A robot arm turns on a large bearing above a fixed pedestal. This part joins the two. Heights are from the pedestal's ground face, angles from +x.

- Below: six M10 threads on a 230 mm circle from 0°, and two 8 mm dowels, 10 mm proud, at radius 108 mm, 30° and 210°.
- Above: a flange rim 6 mm thick with its underside at 47.6 mm, and on it a bearing ring of 205 mm outside diameter, up to 78 mm. Twelve M6 on a 190 mm circle from 15° hold both and reach 16 mm below the rim. One 8 mm dowel at 0° on that circle.
- Screws on a 145 mm circle are put in from below through the middle.
- The turning housing, 210 mm across, begins at 85 mm.
- A 22 mm hose leaves at 270°, 32 mm up, through a cover plate 80 x 32 mm whose face lies 130 mm out, with four M4 at ±33 and ±10 mm.
- Loads: 2,700 N m of tilt, 1,530 N m of torque.
- 200 a year.

Tilt and torque have to pass from a 190 mm screw circle to one of 230 mm, round a large opening. A ring with a side boss suits a sand casting on a core. I take A356 and machine only the seats.

The bearing's seat is bored to 205 mm from the top down to a shelf at 47.6 mm, which carries flange and ring. The shelf's threads are 18 mm deep, three diameters, because aluminium is soft. Below it a 174 mm bore lets the inner screws through.

The body spreads from 210 mm at the top to 256 mm at the rim. The M10 heads sit in 18.5 mm pockets on 16 mm of metal, each on a hardened washer 18 mm across and 1.6 mm thick. Without it, a preload of some 27 kN on the 106 mm² under a head would press 255 MPa into the A356, beyond its yield. Tilt pulls 4 x 2,700/(6 x 0.23) = 7.8 kN on the worst screw, well under an M10's preload. The pockets leave only 3.2 mm to the bearing's seat, and at the top the wall round the seat is thinner still, (210 - 205)/2 = 2.5 mm, the price of a compact foot.

A flat boss at 270° takes the cover plate, with a 25 mm hole for hose and sleeve.

The part in build123d (millimetres):

```python
"""Foot."""

import math
from types import SimpleNamespace as Sizes
from build123d import *

MOUNT_Z = 1190
GAP = 1  # between two links that turn on each other
FULLNESS = 0.035
BLUNT = 2
BLEND = 0.035
CAP_DRAFT = 1.5
CAP_ANGLES = (32, -32, 130, -130)
SEAL_W = 6
CAN_FLOOR = 11
BRAKE_PILOT = 1.5
BEARING_W = 7
WEB = 6
POCKET = 11
HEAD_H = 7
LEAD = 0.5
FIT = 0.04
WAVE_H = 1
RETAINER = Sizes(t=1.9, inward=3.5, outward=20, circle=11, m=3, l=8, screws=6, nip=0.1, play=0.4)  # diameters from the bearing's
SHIELD = Sizes(web=4, spigot=2, boss=68, lip=2, journal=45, bearing=58, shoulder=48.5, m=4, l=14, screws=6)
GENERATOR = Sizes(hub=50, seal=62, pilot=6, web=10, rise=3.5, race=14, well=44.5, tube_seal=47, boss=56)  # its hub is hard and ground, for the seal's lip
SHAFT_SEAL_W = 7
DOWEL_PRESS = 0.02  # the hole that holds a dowel is reamed this much under
POWER_D = 4.9
POST_BACK = 4
MINI_FIT = (38, 10)
MEGA_FIT = (24, 5.7)
MICRO_FIT = (18, 3)
JST_PH = (8, 2)
WIDE = Sizes(name="Wide", journal=40, bearing=52, hub=38, flats=36, ring_seat=35, bore=31, tube=28, tube_stock=28.575, tube_seat=25, tube_bore=21, tube_bearing=37, tube_bearing_w=7, tube_bearing_no=6805,
             brake_d=110, brake_pcd=98, screw=4, ring_d=54, ring_g=(60, 72), reader=10, pocket_d=84, mount_d=118, notch=20, notch_r=45, post_r=53, post_h=15, board_d=136, wire=POWER_D,
             sockets={"motor": (55, 0, MINI_FIT), "brake": (53, -27, JST_PH), "thermistor": (53, 27, JST_PH), "motor encoder": (23, -53, JST_PH), "output encoder": (23, 53, JST_PH),
                      "branch power": (-10, 48, MINI_FIT), "branch control": (10, 36, MICRO_FIT), "tube power": (-50, 14, MINI_FIT), "tube control": (-50, -14, MICRO_FIT),
                      "wrist power": (-29, 16, MEGA_FIT)})
VEE = Sizes(face=11, lip=180, lip_t=4.5, neck=169, flank=12, pilot=3, pin_pcd=160)


def mount_height(k):
    return POCKET + k.tube_bearing_w + WAVE_H + 2


def joint_size(**sizes):
    """A joint's sizes, with the levels along its axis that follow from them."""
    usual = dict(shell=sizes["name"], flared=False, blend=BLEND * sizes["d"], point=BLUNT, fullness=FULLNESS, crown=1, cap_draft=CAP_DRAFT, cap_angles=CAP_ANGLES)
    s = Sizes(**usual | sizes)
    s.r = s.d / 2
    s.out = s.front - SEAL_W  # the reducer's output face
    s.seat = s.out - s.gear.outz  # underside of its flange
    s.ledge = s.seat - s.can_flange  # the housing's face that carries can and reducer
    s.back = s.seat - s.gear.depth
    s.shielded = not s.gear.shaft
    s.step = s.back - SHIELD.web * s.shielded - 1  # where the can narrows to the stator
    s.stack_top = s.step - 1.5 - s.motor.head
    s.stack_end = s.stack_top - s.motor.stack
    s.lip_seat = s.back + SHIELD.spigot - SHAFT_SEAL_W  # in the end shield: the seal's back, and the front bearing's
    s.race = s.lip_seat - LEAD - BEARING_W
    s.stub = s.lip_seat + GENERATOR.pilot if s.shielded else s.stack_end - 2 + WEB  # where the rotor's shaft meets the reducer's input
    s.floor = s.stack_end - s.motor.head - 2.5  # the rear bearing's front
    s.can_floor = s.floor + (-RETAINER.nip if s.shielded else RETAINER.play)
    s.brake_top = s.floor - CAN_FLOOR + BRAKE_PILOT
    s.brake_end = s.brake_top - s.brake_h
    s.mount_h = mount_height(s.kit)
    s.mount_end = s.brake_end - s.mount_h
    s.tube_end = s.mount_end - HEAD_H - 1
    s.board = s.mount_end - s.kit.post_h
    s.spigot_l = VEE.face + VEE.pilot if s.clamped else s.socket
    s.tip = s.front + GAP + s.spigot_l  # end of the output flange's spigot
    s.cup = s.spigot / 2 - s.spigot_wall  # radius of its hollow
    s.post = min(s.cup, s.spigot / 2 - 5) - POST_BACK  # and of the harness's post in it
    s.screw_line = s.band / 2  # radial screws, from the mouth of a socket
    s.pin_line = s.band - s.pin / 2 - 1.5  # and the radial dowel that clocks the spigot in it
    s.lead_r = (s.motor.od + s.motor.gap_d) / 4 - 0.5
    return s


LARGE = joint_size(
    name="Large", d=210, front=115, branch=150, rim=110, egg=124, cap_h=20, cap_edge=5, dome=30, slant=0, band=22,
    wall=6, ring=20, clamped=True, socket=15, spigot=150, spigot_wall=3, land=186, seal=198, pin=6, pin_l=16, cap_m=4, cap_l=25, grip=15,
    can_d=158, can_flange=8, disc=12, dowel=6, brake_h=30, brake_nm=12, brake_w=22, brake_g=1700, kit=WIDE, core=4.9, lead_hole=12.5, dive=95, rated=688, peak=1530, speed=130,
    gear=Sizes(size=50, ratio=160, nm=688, od=190, ft=16, pcd=174, m=8, l=40, body=152, nose=158, depth=40, outz=32, outd=112, opcd=84, om=12, ol=30, on=8,
               bore=31, way=40, shaft=0, mouth=128, wide=20, ipcd=38, im=3, il=16, oring=130, spcd=140, grams=(6200, 1900, 950)),
    motor=Sizes(od=150, stack=25, head=7.5, gap_d=116, bore=98, rim=3, slots=36, poles=42, nm=9, rpm=3500, grams=(877, 355, 603)))
GEAR_SCREWS = 12
MAIN = Sizes(bore=130, od=205, high=25.4, offset=1, rollers=168, inner_pcd=145, outer_pcd=190, m=6, sink=6.5, inner_l=30, outer_l=40)
MAIN_TOP = LARGE.out + LARGE.disc
MAIN_END = MAIN_TOP + MAIN.high
HUB = Sizes(d=118, bore=106, web=3, rim=6, rim_bore=172, access=12, pin=8, pin_l=20)
SHOULDER_Z = 1390
FOOT_H = SHOULDER_Z - LARGE.front - GAP - MOUNT_Z
FOOT_D, FOOT_RIM, FOOT_COLLAR, FOOT_PCD, FOOT_SEAT, FOOT_POCKET, FOOT_BORE, FOOT_DOWEL_R = 256, 16, 6, 230, 16, 18.5, 174, 108
FOOT_SHELF, SHELF_THREAD = SHOULDER_Z - MOUNT_Z - MAIN_END - HUB.rim, 18  # it carries base flange and main bearing
FOOT_BEVEL = (9, 8)
BOSS_W = 88
BOSS_H = 53
BOSS_Y = 130
HOSE_Z = 32
OUTLET_HOLE = 25
OUTLET_SCREWS = [(a * 33, b * 10) for a in (-1, 1) for b in (-1, 1)]
PITCH = {2.5: 0.45, 3: 0.5, 4: 0.7, 5: 0.8, 6: 1, 8: 1.25, 10: 1.5, 12: 1.75, 16: 2}
CLEAR = {2.5: 2.9, 3: 3.4, 4: 4.5, 5: 5.5, 6: 6.6, 8: 9, 10: 11, 12: 13.5}
DOWN = (Align.CENTER, Align.CENTER, Align.MAX)
CUT = Mode.SUBTRACT


def polar(r, angle):
    return r * math.cos(math.radians(angle)), r * math.sin(math.radians(angle))


def spaced(n, start=0):
    return [start + 360 * k / n for k in range(n)]


def facing(origin, z_dir, x_dir=None):
    return Location(Plane(origin, x_dir=x_dir, z_dir=z_dir))


def circle_of(d, angles, z, way=1):
    """Places on a bolt circle at the level z, looking along way * z."""
    return [facing((*polar(d / 2, a), z), (0, 0, way)) for a in angles]


def chamfered(corners):
    """A corner is (u, v), (u, v, chamfer) or (u, v, 0, radius of the arc that leads to it). Gives (u, v, radius)."""
    points = []
    for k, (u, v, *more) in enumerate(corners):
        if more and more[0]:
            for a, b, *_ in (corners[k - 1], corners[(k + 1) % len(corners)]):
                share = more[0] / math.hypot(a - u, b - v)
                points.append((u + (a - u) * share, v + (b - v) * share, 0))
        else:
            points.append((u, v, more[1] if len(more) > 1 else 0))
    return points


def outline(corners, plane=Plane.XZ):
    """A closed sketch through the corners; in XZ it is the half section of a turned piece."""
    points = chamfered(corners)
    with BuildSketch(plane) as sketch:
        with BuildLine():
            for a, b in zip(points[-1:] + points, points):
                RadiusArc(a[:2], b[:2], b[2]) if b[2] else Line(a[:2], b[:2])
        make_face()
    return sketch.sketch


def holes(places, d, depth):
    with Locations(*places):
        Cylinder(d / 2, depth, align=DOWN, mode=CUT)


def tapped(places, m, depth):
    """Blind threads, drilled two pitches deeper."""
    holes(places, m, depth)
    holes(places, m - PITCH[m], depth + 2 * PITCH[m])


def slab(w, h, r, z=0, x=0, y=0):
    with BuildSketch(Plane.XY.offset(z)) as sketch:
        with Locations((x, y)):
            RectangleRounded(w, h, r)
    return sketch.sketch


def main_screws(pcd, z, way=1):
    """The first lies half a step from 0 degrees."""
    return circle_of(pcd, spaced(GEAR_SCREWS, 180 / GEAR_SCREWS), z, way)


def hub_dowel(z, way=1):
    return circle_of(MAIN.outer_pcd, [0], z, way)


def foot_profile():
    seat = (MAIN.od + FIT) / 2  # turned to H7, for a ring of 0 to -0.03
    return [(FOOT_BORE / 2, 0, 1), (FOOT_D / 2, 0), (FOOT_D / 2, FOOT_RIM), (FOOT_D / 2 - FOOT_BEVEL[0], FOOT_RIM + FOOT_BEVEL[1]), (LARGE.r, FOOT_H - FOOT_COLLAR),
            (LARGE.r, FOOT_H, 0.3), (seat, FOOT_H, LEAD), (seat, FOOT_SHELF), (FOOT_BORE / 2, FOOT_SHELF, LEAD)]


def foot_screws(z):
    return circle_of(FOOT_PCD, spaced(6), z)


def foot_dowels(z, way=1):
    return circle_of(2 * FOOT_DOWEL_R, (30, 210), z, way)


OUTLET = facing((0, -BOSS_Y, HOSE_Z), (0, -1, 0), (1, 0, 0))


def foot_boss(stock=0.0, below=0.0):
    """The pad for the hose's outlet; as cast it has stock on its face and below."""
    root = FOOT_BORE / 2 + 4
    with BuildPart() as boss:
        loft([slab(BOSS_W + draft, BOSS_Y + 6 - root, 4, z, 0, -(BOSS_Y + 6 + root) / 2) for z, draft in ((-below, 2.2), (BOSS_H, -2))])
        split(bisect_by=Plane((0, -BOSS_Y - stock, 0), z_dir=(0, 1, -stock / 100)))
    return boss.part


with BuildPart() as foot:
    revolve(outline(foot_profile()), Axis.Z)
    add(foot_boss())
    holes([Pos(0, 0, FOOT_H)], MAIN.od + FIT, FOOT_H - FOOT_SHELF)  # the bearing's seat cuts the pad's root too
    holes(foot_screws(FOOT_H), FOOT_POCKET, FOOT_H - FOOT_SEAT)
    holes(foot_screws(FOOT_SEAT), CLEAR[10], FOOT_SEAT)
    holes(foot_dowels(0, -1), 8, 12)
    tapped(main_screws(MAIN.outer_pcd, FOOT_SHELF), MAIN.m, SHELF_THREAD)
    holes(hub_dowel(FOOT_SHELF), HUB.pin - DOWEL_PRESS, HUB.pin_l - HUB.rim + LEAD)
    holes([OUTLET], OUTLET_HOLE, BOSS_Y - FOOT_BORE / 2 + 4)
    tapped([OUTLET * Pos(x, y) for x, y in OUTLET_SCREWS], 4, 9)

result = foot.part
```
